Halfway down a rope-steered arm, the thick upper half ends and the slim lower half begins. This part joins them. The datum is the arm's axis.

- Above it sits a spring 42.5 mm outside with 2.5 mm wire; below it, one 34.8 mm outside with 1.8 mm wire. Both are potted in epoxy.
- Three 0.8 mm ropes end here, at 36 mm radius at 0°, 120° and 240°. Each pulls upward with up to 48 N at work, and with 190 N for some seconds if its winch stalls, on a crimped sleeve 3.2 mm across, which bears on the lower face.
- Three more ropes run on through at 30 mm radius, at 60°, 180° and 300°, and rub as the arm bends. All six are steel with a nylon coat, which keeps them from sawing the holes.
- A 12 mm hose slides through the middle.

The upper half of the arm has to carry it, so keep it light. It works wet. Five a year.

Three ropes end here and three run on, so the holes can't all be alike. Where a rope runs through, both mouths are chamfered by 0.5 mm. Where one ends, the lower face stays flat. The sleeve then bears on 6 mm² round a 1.6 mm hole, at 8 MPa. A chamfer there would cut the area to under 3 mm² and more than double that.

The disc is 88 mm across, which leaves about 7 mm outside the outer holes, and 5 mm thick. The two springs' seats are each 1.2 mm deep. They lie on different circles and don't overlap, so at least 3.8 mm is left everywhere. A 48 N pull, 14.5 mm outside the upper seat and spread over some 35 mm of width, bends it with about 8 MPa. The 190 N of a stalled winch is four times as much: some 32 MPa under the sleeve and 33 MPa in bending.

PLA printed flat is good for about 50 MPa, so it takes that for the seconds it lasts, and it is light. It is printed flat, and the rope holes are drilled afterwards. The hose has a 13.5 mm bore.

CAD program (FreeCAD, mm):

```python
"""Anchor disc."""

import math
import FreeCAD as App
import Part
from FreeCAD import Vector

WINCHES = 6
DISC_T = 5
UPPER_DISC_D = 88
DISC_EDGE = 0.4
HOSE_BORE = 13.5
HOSE_MOUTH = 1
TENDON_HOLE = 1.6
TENDON_MOUTH = 0.5
UPPER_TENDON_R, LOWER_TENDON_R = 36, 30
TENDONS = [((UPPER_TENDON_R, LOWER_TENDON_R)[k % 2], k * 360 / WINCHES) for k in range(WINCHES)]  # radius, angle
UPPER_COIL, LOWER_COIL = (40, 2.5, 6), (33, 1.8, 7.5)  # mean diameter, wire, free turns
SEAT_DEPTH = 1.2
SEAT_PLAY = 0.2


def polar(radius, angle):
    return radius * math.cos(math.radians(angle)), radius * math.sin(math.radians(angle))


diameter = UPPER_DISC_D
bore = HOSE_BORE
tendons = TENDONS
above = UPPER_COIL
below = LOWER_COIL
anchored = TENDONS[0::2]
mouth = HOSE_MOUTH

part = Part.makeCylinder(diameter / 2, DISC_T)
part = part.makeChamfer(DISC_EDGE, [e for e in part.Edges if isinstance(e.Curve, Part.Circle)])
part = part.cut(Part.makeCylinder(bore / 2, DISC_T))
rims = [e for e in part.Edges if isinstance(e.Curve, Part.Circle) and abs(e.Curve.Radius - bore / 2) < 1e-6]
part = part.makeChamfer(mouth, rims)

for coil, z in ((above, DISC_T - SEAT_DEPTH), (below, 0)):
    seat = Part.makeCylinder((coil[0] + coil[1]) / 2 + SEAT_PLAY, SEAT_DEPTH, Vector(0, 0, z))
    core = Part.makeCylinder((coil[0] - coil[1]) / 2 - SEAT_PLAY, SEAT_DEPTH, Vector(0, 0, z))
    part = part.cut(seat.cut(core))

for t in tendons:
    x, y = polar(*t)
    part = part.cut(Part.makeCylinder(TENDON_HOLE / 2, DISC_T, Vector(x, y, 0)))
    sink_r = TENDON_HOLE / 2 + TENDON_MOUTH
    part = part.cut(Part.makeCone(sink_r, TENDON_HOLE / 2, TENDON_MOUTH, Vector(x, y, DISC_T), Vector(0, 0, -1)))
    if t not in anchored:
        part = part.cut(Part.makeCone(sink_r, TENDON_HOLE / 2, TENDON_MOUTH, Vector(x, y, 0)))

result = part
Part.show(result)
```
